One of two arms that carry a printer's bed forward from a sliding housing. All neighbours bolt to one vertical face with M5 threads. From the lower housing screw, along the arm and up, these lie at: housing (0, 0) and (0, 26); a levelling block (46, 20) and (70, 20); the nose that joins both arms (316.6, 14.5) and (336.6, 14.5). The nose presses down with up to 35 N, and it must sit at the right height without adjustment. The housing also offers two 4 mm blind holes at (−8, −2) and (−8, 29). There is room from 9 mm below the datum to 39 mm above it, and 12 mm outward. The printer works indoors; 1,000 a year.

Every neighbour meets one plane, so a flat plate on edge does the job: 6 mm aluminium 6061-T6, laser-cut and anodised.

It is 41 mm high at the housing. With 35 N at the nose it bends 35 × 327³ / (3 × 69,000 × 34,460), about 0.2 mm, and the stress across the housing screws is near 10 MPa. Toward the nose the moment falls, so the lower edge rises by 12 mm.

The screws have 5.5 mm holes. Two of them, 26 mm apart, would let the arm tilt by 0.5 / 26, which is 6 mm at the nose. Spring pins in the two 4 mm holes take out that play; the screws then only clamp. A laser doesn't hold the pins' fit in holes this small, so it cuts the arm's two undersize, and they are reamed to 4 H12 (0 to +0.12 mm) before anodising.

Corners are rounded to 3 mm.

CAD program (CadQuery, mm):

```python
"""Arm right, drawn flat: x runs along it and y is its height. The brief's datum, the lower housing screw, is at (22, 128); the face at z = 6 meets the neighbours."""

import math
import cadquery as cq

POST = 231
ARM_T, Z_ARM0, Z_ARM1, ARM_TAPER = 6, 121, 162, 12
ARM_ANGLE = {1: 41.5, -1: 35.5}  # right, left: the arms meet under the middle of the pad
HOUSING_R = 15
HOUSING_SCREW = 22
Z_ARM_SCREWS = (128, 154)
ARM_PIN_D = 4
ARM_PINS = [(14, 126), (14, 157)]
LEVEL_S = 80
LEVEL_PITCH = 24
Z_LEVEL = 154
LEVEL_BLOCK = (36, 20, 12)
NOSE_Y0 = -58
NOSE_H = 23
NOSE_SCREWS = (14, 34)
CLEAR = {2: 2.4, 3: 3.4, 4: 4.5, 5: 5.5, 6: 6.6}


def arm_axes(side):
    """Where an arm's inner face touches its housing, the way it runs, and the way it faces."""
    a = math.radians(ARM_ANGLE[side])
    along = cq.Vector(-side * math.sin(a), -math.cos(a), 0)
    out = cq.Vector(side * math.cos(a), -math.sin(a), 0)
    return cq.Vector(side * POST, POST, 0) + out * HOUSING_R, along, out


def arm_length(side, y=NOSE_Y0):
    start, along, _ = arm_axes(side)
    return (y - start.y) / along.y


Z_LEVEL_SCREW = Z_LEVEL - LEVEL_BLOCK[2] / 2


def arm_screws(side):
    """Along the arm, and level: on the housing, the levelling block and the nose."""
    return ([(HOUSING_SCREW, z) for z in Z_ARM_SCREWS] + [(LEVEL_S + s * LEVEL_PITCH / 2, Z_LEVEL_SCREW) for s in (-1, 1)]
            + [(arm_length(side) - s, Z_LEVEL - NOSE_H / 2) for s in NOSE_SCREWS])


side = 1

length = arm_length(side)
arm = (
    cq.Workplane("XY")
    .polyline([(0, Z_ARM0), (2 * LEVEL_S, Z_ARM0), (length, Z_ARM0 + ARM_TAPER), (length, Z_ARM1), (0, Z_ARM1)])
    .close()
    .extrude(ARM_T)
    .edges("|Z")
    .fillet(3)
    .faces(">Z")
    .workplane(origin=(0, 0, 0))
    .pushPoints(arm_screws(side))
    .hole(CLEAR[5])
    .faces(">Z")
    .workplane(origin=(0, 0, 0))
    .pushPoints(ARM_PINS)
    .hole(ARM_PIN_D)
)

result = arm
```
